A control board, 160 × 100 mm, has to stand upright in the back of a machine, 8 mm behind the ribs that carry it. The datum is the board's centre, seen from behind, on the rear faces of two ribs. Its six 3.2 mm holes lie at x 0 and ±75, y ±45. The ribs are 12 mm wide at x ±92 and end 58 mm above the datum, with M3 threads at y -49, 28 and 49; the upper two on each side also take the studs of spacers for a rear cover. A moving sensor lead must be tied at (-70, -72). A lift block rises to y -66 between x ±30, and side covers stand at x ±98.5. The board weighs little. We'll order 300 a year.

The tray bridges two ribs with hardly any load, so laser-cut 1.5 mm 5052 is enough, and it needs no bends because the ribs' faces are already flat.

It is 196 × 114 mm: wide enough to cover both ribs, and ending at y -57, which is 9 mm above the lift block's highest point. Six 4.2 mm holes take self-clinching M3 standoffs 8 mm long, so the board is fitted from behind with a hex key only. Six 3.4 mm holes fit the ribs' threads.

A tab hangs from the lower edge at x -70 for the moving lead. Its neck is 5 mm wide and its end 11 mm, so a cable tie round the neck can't slip off. Two windows of 54 × 66 mm open the sheet behind the board.

CAD program (build123d, mm):

```python
"""Board tray."""

from typing import NamedTuple
from build123d import *

LEFT = (-1, 0, 0)
BACK = (0, 1, 0)
SIDES = (-1, 1)
STANDING = (Align.CENTER, Align.CENTER, Align.MIN)


def facing(out, points, along=None):
    """Places at the points, with Z along out and X along along."""
    return [Plane(p, x_dir=along, z_dir=out).location for p in points]


SHEET = 1.5
HOOD_W = 200
INSIDE_X = HOOD_W / 2 - SHEET
HOOD_PLAY = 0.5  # between each cheek and the frame, for weld and coat
FRAME_X = INSIDE_X - HOOD_PLAY
RIB_T = 12
RIB_BACK = 124
RIB_X = FRAME_X - RIB_T / 2
BOARD_Z = 397
STANDOFF_D = 4.2
BOARD_HOLES = [(x, y) for x in (-75, 0, 75) for y in (-45, 45)]
TRAY_H, TRAY_SCREW_Z, PILLAR_ZS = 114, 348, (425, 446)
TIE_TAB_X, TIE_TAB_Z = 70, 325


def upright(y, z, x=0):
    """The place of a panel that is seen from behind: its Z points back, its Y up."""
    return facing(BACK, [(x, y, z)], LEFT)[0]


TRAY_AT = upright(RIB_BACK, BOARD_Z)
CLEARANCE = {2.5: 2.7, 3: 3.4, 4: 4.5, 5: 5.5, 6: 6.6}
CAP_HEAD = {2.5: 4.5, 3: 5.5, 4: 7, 5: 8.5, 6: 10}
CAP, BUTTON, FLUSH = "ISO4762", "ISO7380", "ISO7046"
HEADS = {CAP: "Cap", BUTTON: "Button", FLUSH: "Countersunk"}


class Screws(NamedTuple):
    """A set of like screws. Each place is the mouth of a tapped hole; the head bears grip further out."""
    standard: str
    d: int
    length: int
    grip: float
    places: list

    @property
    def size(self):
        return f"{self.standard} M{self.d}x{self.length}"

    @property
    def name(self):
        return f"{HEADS[self.standard]} screw M{self.d}x{self.length}"


TRAY_SCREWS = Screws(BUTTON, 3, 6, SHEET, facing(BACK, [(s * RIB_X, RIB_BACK, TRAY_SCREW_Z) for s in SIDES]))
PILLARS = Screws("stud", 3, 6, SHEET, facing(BACK, [(s * RIB_X, RIB_BACK, z) for s in SIDES for z in PILLAR_ZS]))


def within(at, places):
    """The places as the piece that stands at at sees them."""
    return [at.inverse() * place for place in places]


def rectangle(x0, x1, y0, y1, radius=0, mode=Mode.ADD):
    with Locations(((x0 + x1) / 2, (y0 + y1) / 2)):
        if radius:
            RectangleRounded(x1 - x0, y1 - y0, radius, mode=mode)
        else:
            Rectangle(x1 - x0, y1 - y0, mode=mode)


def boss(d, z0, z1, points=((0, 0),), mode=Mode.ADD):
    with Locations(*[(x, y, z0) for x, y in points]):
        Cylinder(d / 2, z1 - z0, align=STANDING, mode=mode)


def bore(d, z0, z1, points=((0, 0),)):
    boss(d, z0, z1, points, Mode.SUBTRACT)


def clearance_holes(at, *sets, sunk=0):
    """Holes for the screws' shanks, with counterbores that reach sunk out from under the heads."""
    for s in sets:
        with Locations(*within(at, s.places)):
            bore(CLEARANCE[s.d], 0, s.grip)
            if sunk:
                bore(CAP_HEAD[s.d] + 0.5 + 0.5 * (s.d > 3), s.grip, s.grip + sunk)


x, y = -TIE_TAB_X, TIE_TAB_Z - BOARD_Z
with BuildPart() as p:
    with BuildSketch():
        RectangleRounded(2 * FRAME_X, TRAY_H, 3)
        rectangle(x - 2.5, x + 2.5, y - 6, -TRAY_H / 2)  # the nut sensor's loop is tied to this tab
        rectangle(x - 5.5, x + 5.5, y - 9, y - 4, 1.5)
        with GridLocations(76, 0, 2, 1):
            RectangleRounded(54, 66, 6, mode=Mode.SUBTRACT)
    extrude(amount=SHEET)
    bore(STANDOFF_D, 0, SHEET, BOARD_HOLES)
    clearance_holes(TRAY_AT, TRAY_SCREWS, PILLARS)

result = p.part
```
